Every tap-off outlet on our trunking has five ports, four over live bars and one over the earth bar. This slide keeps them closed until a tap-off box is plugged on, and closes them again when it leaves.

Datum: outlet centre, on the floor of the slide's track. The track is 120.6 mm in x, 53 in y and 5 high, under a flat cover plate. The ports are 14 x 14 at y = -18, x = 0, ±26, ±52. Two pointed blades on the box, 4 thick, come down at x = ±39. Their points enter at y = 1, and a ramp then widens them to y = 20.6. Fixed 4 mm pegs cross the track at x = ±13, y = 5.

A coil spring 4.5 in diameter at x = 0 pushes from the rear wall toward -y, with 2 N at 35 long and 5 N at 19. Outlets face up or down. The bars below run at up to 130 °C. 80,000 a year.

The blades move the slide, so its size follows from the ports and the track. It is 36.5 mm long in a 53 mm track, which leaves 16.5 mm of travel. Shut, it covers the ports; pushed back 16 mm, its front edge stands 0.5 mm behind them.

Each blade enters a 24 mm slot whose rear edge waits at y = 4.6, about 3 mm behind the point. The ramp carries that edge to 20.6. Two more slots, 21.5 mm long, clear the pegs over the whole stroke.

Open, only 0.5 mm is left behind the slide, so the spring lies in a notch 18.5 mm deep. A cross rib at the notch's end gives the last coil a full seat.

The plate is 2 mm thick. Four long ribs carry it on the floor, with 0.2 mm of play in height and 0.3 mm a side. Glass-filled PBT suits these fits: it stands the heat and swells far less in damp air than polyamide. At 80,000 a year it is injection-moulded.

The model, in FreeCAD:

```python
"""Shutter. z = 0 is the middle of the bars, 17.2 below the floor of the track."""

import math

import FreeCAD as App
import Part
from FreeCAD import Vector

DRAFT = 0.6
PITCH = 26
POLES = [k * PITCH for k in (-2, -1, 0, 1, 2)]  # PE, N, L1, L2, L3
BETWEEN = [x + PITCH / 2 for x in POLES[:-1]]
BAR_H = 30
SLOT_PLAY = 0.2
WELL = (122.6, 55)
OUTLET_T = 2
OUTLET_R = 0.5
TRACK = (WELL[0] - 2, WELL[1] - 2)
OUTLET_Z = BAR_H / 2 + SLOT_PLAY
TRACK_Z, TRACK_H = OUTLET_Z + OUTLET_T, 5
LEDGE_Z = TRACK_Z + TRACK_H
GUIDE_X, GUIDE_Y, GUIDE_SLOT, GUIDE_PLAY = BETWEEN[-1], 9.3, (5.2, 24), 0.7
PEG_X = BETWEEN[2]
PEG_Y = 5
PEG_D = 4
SHUTTER_L, SHUTTER_OPEN, SHUTTER_NOTCH, SHUTTER_RIB = 36.5, 16, 18.5, 1.4
SHUTTER_TRAVEL = TRACK[1] - SHUTTER_L
SHUTTER_SPRING_D = 4.5


def both_sides(x, y=0):
    return [(-x, y), (x, y)]


def rectangle(size, x, y, z, inset=0):
    dx, dy = size[0] / 2 - inset, size[1] / 2 - inset
    corners = [(-dx, -dy), (dx, -dy), (dx, dy), (-dx, dy), (-dx, -dy)]
    return Part.makePolygon([Vector(x + cx, y + cy, z) for cx, cy in corners])


def prisms(size, places, z0, z1, draft=0, r=0):
    """A rectangular boss or pocket at each place, that narrows from z0 to z1."""
    solids = []
    height = abs(z1 - z0)
    for x, y in places:
        base = rectangle(size, x, y, z0)
        if draft:
            end = rectangle(size, x, y, z1, height * math.tan(math.radians(draft)))
            solid = Part.makeLoft([base, end], True, True)
        else:
            solid = Part.Face(base).extrude(Vector(0, 0, z1 - z0))
            if r:
                upright = [e for e in solid.Edges if e.BoundBox.ZLength > height / 2]
                solid = solid.makeFillet(r, upright)
        solids.append(solid)
    return solids


# Drawn shut; the guide blades push it toward +y.
top, front = LEDGE_Z - SLOT_PLAY, -TRACK[1] / 2
under, middle, notch = top - OUTLET_T, front + SHUTTER_L / 2, SHUTTER_SPRING_D + 0.5

plate = prisms((TRACK[0] - 0.6, SHUTTER_L), [(0, middle)], under, top, r=1)[0]
ribs = prisms((SHUTTER_RIB, SHUTTER_L - 4 * OUTLET_R), [(x, middle) for x in POLES if x], under, TRACK_Z, DRAFT)
# A rib across the end of the notch seats the spring's whole end coil
ribs += prisms((notch, SHUTTER_RIB), [(0, front + SHUTTER_L - SHUTTER_NOTCH - SHUTTER_RIB / 2)], under, TRACK_Z, DRAFT)

slots = prisms(GUIDE_SLOT, both_sides(GUIDE_X, GUIDE_Y - SHUTTER_OPEN - GUIDE_PLAY), under, top)
slots += prisms((PEG_D + 0.9, SHUTTER_TRAVEL + PEG_D + 1), both_sides(PEG_X, PEG_Y - SHUTTER_TRAVEL / 2), under, top, r=2)
slots += prisms((notch, 2 * SHUTTER_NOTCH), [(0, front + SHUTTER_L)], under, top)

shutter = plate.cut(slots).fuse(ribs).removeSplitter()

result = shutter
Part.show(result)
```
